Two plates, 8 mm thick, meet at a right angle and carry a vertical slide on the outside of the upright one. This part stiffens the corner on the inside.

Taking the inner corner as datum:
- both plates run 65 mm from the corner;
- each has two clearance holes on the centre line, 15 and 33 mm from the corner, for vented M3 screws that enter this part by 5.5 mm;
- to either side, screw heads must stay reachable: their counterbores begin 19.5 mm from the centre line;
- the payload, 20 N, hangs 50 mm in front of the upright's outer face and tries to tip it outwards;
- the corner must stay square to the eye of an optical set-up, so stiffness counts more than strength.

It works in high vacuum and should be light. Two hundred are needed each year.

Without a rib, the upright's foot screws resist tipping at a lever of only 4 mm, half the plate's thickness. The rib's upper screw works at 33 mm: 20 N x 50 mm / 33 mm = 30 N, even if it acts alone.

A triangle gives that with little metal. I mill it from 6061-T6 plate, the same as its neighbours, so the corner doesn't distort as it warms. The two legs are 49 mm long and milled square to each other, because they set the bracket's angle. Narrow lands of 0.4 mm blunt the sharp tips.

It is 7.5 mm thick, which leaves 2.25 mm of metal on each side of an M3 thread and stays far from the counterbores. The threads are 6.5 mm deep, 1 mm more than the screws enter. At the outer screws there is still more than 5 mm of metal between the end of the hole and the sloping edge.

The model, in build123d:

```python
"""Bracket rib."""

from build123d import *

PITCH = {1.6: 0.35, 2: 0.4, 2.5: 0.45, 3: 0.5, 4: 0.7, 6: 1}  # ISO metric coarse
RUN_OUT = 1.6  # pitches of plain hole under a blind thread
RIB_T = 7.5
RIB_L = 49
RIB_LAND = 0.4
RIB_SCREWS = (15, 33)
JOINT_TAP = 6.5


def facing(point, way):
    return Plane(point, z_dir=way).location


RIB_TAPS = [tap for d in RIB_SCREWS for tap in (((d, 0, RIB_T / 2), (0, -1, 0), 3, JOINT_TAP), ((0, d, RIB_T / 2), (-1, 0, 0), 3, JOINT_TAP))]


def tapped(holes, sink=0):
    for mouth, way, size, depth in holes:
        with Locations(facing(mouth, way)):
            Hole(size / 2, depth)
            Hole((size - PITCH[size]) / 2, depth + RUN_OUT * PITCH[size])
            if sink:
                CounterSinkHole(size / 2, sink / 2, depth, 90)


with BuildPart() as rib:
    with BuildSketch():
        Polygon((0, 0), (RIB_L, 0), (RIB_L, RIB_LAND), (RIB_LAND, RIB_L), (0, RIB_L), align=None)
    extrude(amount=RIB_T)
    tapped(RIB_TAPS)

result = rib.part
```
